Three supports, 120° apart, hold an upright air receiver off the floor. Design one. The datum is the point where the tank's axis meets the floor.

- It joins the tank's bottom, a sphere of 383 mm radius centred 485 mm above the datum. The sphere ends 183 mm from the axis.
- Worst load: 640 N down on each support, with the tank full of water for its pressure test. Stress must stay under two thirds of yield.
- It must reach the floor at least 200 mm from the axis, against tipping, and stay within 260 mm.
- One M10 floor anchor holds it, set from marks, with its washer on a flat face.
- The floor may be damp.
- 9,000 a year.

The foot must stand farther out than the sphere can hold it, so the leg leans 23° and is bent. A flat 42 x 3 mm strip would see about 700 MPa at its top. Folded into a channel, with flanges 20 mm deep at the floor and 39 mm at the top where the bending is greatest, it sees about 25 MPa.

At 9,000 a year, a progressive die in 3 mm S235 strip pays. Bends have a 3 mm inside radius, and the web's corners start 11 mm up, so that toe and lips can fold separately.

The web ends in a 28 mm toe with a 13 mm hole, which gives an M10 anchor room for marking errors. The toe alone would see about 200 MPa if the load came at its hole, so each flange has a lip that stands on the floor as well. The top is cut to a 383.1 mm radius and is fillet welded to the tank across a 0.1 mm gap.

The model, in FreeCAD:

```python
"""Leg. A tapered channel. The origin is where the web's outer face meets the floor, and +X points outward."""

import FreeCAD as App
import Part
from FreeCAD import Vector
from math import acos, cos, degrees, radians, sin, tan

DIAMETER = 440
WALL = 3
SHELL_Z = 225  # lower edge above the floor
CROWN_R = 380
KNUCKLE_R = 68
SKIRT = 14  # from the shell's edge to the knuckle
LEG_CIRCLE_R = 204  # where the web's outer face meets the floor
LEG_LEAN = 23
LEG_WIDTH = 42
LEG_T = 3
LEG_BEND_R = 3
LEG_GAP = 0.1  # to the head
FLANGE_DEPTH = 20  # at the floor
FLANGE_TAPER = 8
RELIEF = 11  # the web's corners begin this far up, so that toe and lips bend freely
TOE_LENGTH = 28
TOE_R = 14
LIP_LENGTH = 7
LIP_CORNER_R = 3
ANCHOR_D = 13  # for an M10 floor anchor that is set from marks, or an M12
ANCHOR_AT = 13.5
R_OUT = DIAMETER / 2
R_IN = R_OUT - WALL
KNUCKLE_ANGLE = degrees(acos((R_IN - KNUCKLE_R) / (CROWN_R - KNUCKLE_R)))
CROWN_CENTRE = SKIRT - (CROWN_R - KNUCKLE_R) * sin(radians(KNUCKLE_ANGLE))
LEAN, EDGE_LEAN = radians(LEG_LEAN), radians(LEG_LEAN + FLANGE_TAPER)
LEG_CORNER = LEG_BEND_R + LEG_T
WEB_WIDTH = LEG_WIDTH - 2 * LEG_CORNER
WEB_UP = Vector(-sin(LEAN), 0, cos(LEAN))  # up the leg
WEB_OUT = Vector(cos(LEAN), 0, sin(LEAN))  # outward, square to the web
LIP_FROM = -FLANGE_DEPTH / cos(LEAN) - LEG_CORNER * tan(EDGE_LEAN)
LIP_TO = -LEG_CORNER / cos(LEAN) - LEG_CORNER * tan(LEAN)
LEG_SEAT_CENTRE = Vector(-LEG_CIRCLE_R, 0, SHELL_Z - CROWN_CENTRE)
LEG_SEAT_R = CROWN_R + WALL + LEG_GAP


def leg_bend(centre, start, end):
    """Section of a right-angle bend in a leg, about its centre."""
    middle = (start + end).normalize()
    inner, outer = [
        Part.Arc(centre + start * r, centre + middle * r, centre + end * r).toShape()
        for r in (LEG_BEND_R, LEG_CORNER)
    ]
    start_line = Part.makeLine(centre + start * LEG_BEND_R, centre + start * LEG_CORNER)
    end_line = Part.makeLine(centre + end * LEG_BEND_R, centre + end * LEG_CORNER)
    return Part.Face(Part.Wire([inner, end_line, outer, start_line]))


rise = SHELL_Z - LEG_CORNER
corner_start = Vector(0, WEB_WIDTH / 2, 0) + WEB_UP * RELIEF - WEB_OUT * LEG_CORNER

# Web and toe
bend_inside = Vector(-LEG_T * tan(LEAN), 0, LEG_T)
bend_outside = Vector(-LEG_T / cos(LEAN), 0, 0)
web_top = Vector(-SHELL_Z * tan(LEAN), 0, SHELL_Z)
toe_end = Vector(TOE_LENGTH, 0, 0)
profile = Part.makePolygon([
    toe_end, Vector(TOE_LENGTH, 0, LEG_T), bend_inside, web_top,
    web_top - WEB_OUT * LEG_T, bend_outside, toe_end,
])
web = Part.Face(profile).extrude(Vector(0, WEB_WIDTH, 0))
web.translate(Vector(0, -WEB_WIDTH / 2, 0))
for corner_point, radius in ((bend_inside, LEG_BEND_R), (bend_outside, LEG_CORNER)):
    web = web.makeFillet(radius, [e for e in web.Edges if (e.CenterOfMass - corner_point).Length < 0.01])
web = web.makeFillet(TOE_R, [
    e for e in web.Edges
    if e.CenterOfMass.x > TOE_LENGTH - 0.01 and e.BoundBox.ZLength > LEG_T / 2
])
web = web.cut(Part.makeCylinder(ANCHOR_D / 2, LEG_T, Vector(ANCHOR_AT, 0, 0)))

# Corner and flange
corner = leg_bend(corner_start, WEB_OUT, Vector(0, 1, 0)).extrude(WEB_UP * rise)
flange_points = [
    Vector(x, LEG_WIDTH / 2, z)
    for x, z in (
        (LIP_FROM, LEG_CORNER),
        (LIP_TO, LEG_CORNER),
        (LIP_TO - rise * tan(LEAN), SHELL_Z),
        (LIP_FROM - rise * tan(EDGE_LEAN), SHELL_Z),
    )
]
flange = Part.Face(Part.makePolygon(flange_points + flange_points[:1])).extrude(Vector(0, -LEG_T, 0))

# Lip
lip_y = LEG_WIDTH / 2 + LEG_BEND_R
lip_bend = leg_bend(Vector(LIP_FROM, lip_y, LEG_CORNER), Vector(0, -1, 0), Vector(0, 0, -1))
lip_bend = lip_bend.extrude(Vector(LIP_TO - LIP_FROM, 0, 0))
lip = Part.makeBox(LIP_TO - LIP_FROM, LIP_LENGTH - LEG_BEND_R, LEG_T, Vector(LIP_FROM, lip_y, 0))
lip = lip.makeFillet(LIP_CORNER_R, [
    e for e in lip.Edges
    if e.CenterOfMass.y > LEG_WIDTH / 2 + LIP_LENGTH - 0.01 and e.BoundBox.ZLength > LEG_T / 2
])

side = corner.multiFuse([flange, lip_bend, lip])
leg = web.multiFuse([side, side.mirror(Vector(0, 0, 0), Vector(0, 1, 0))]).removeSplitter()

# Seat for the bottom head's crown
seat = Part.makeSphere(LEG_SEAT_R)
seat.Placement = App.Placement(LEG_SEAT_CENTRE, App.Rotation(Vector(0, 0, 1), 180))  # seam away from the leg
leg = leg.cut(seat)

result = leg
Part.show(result)
```
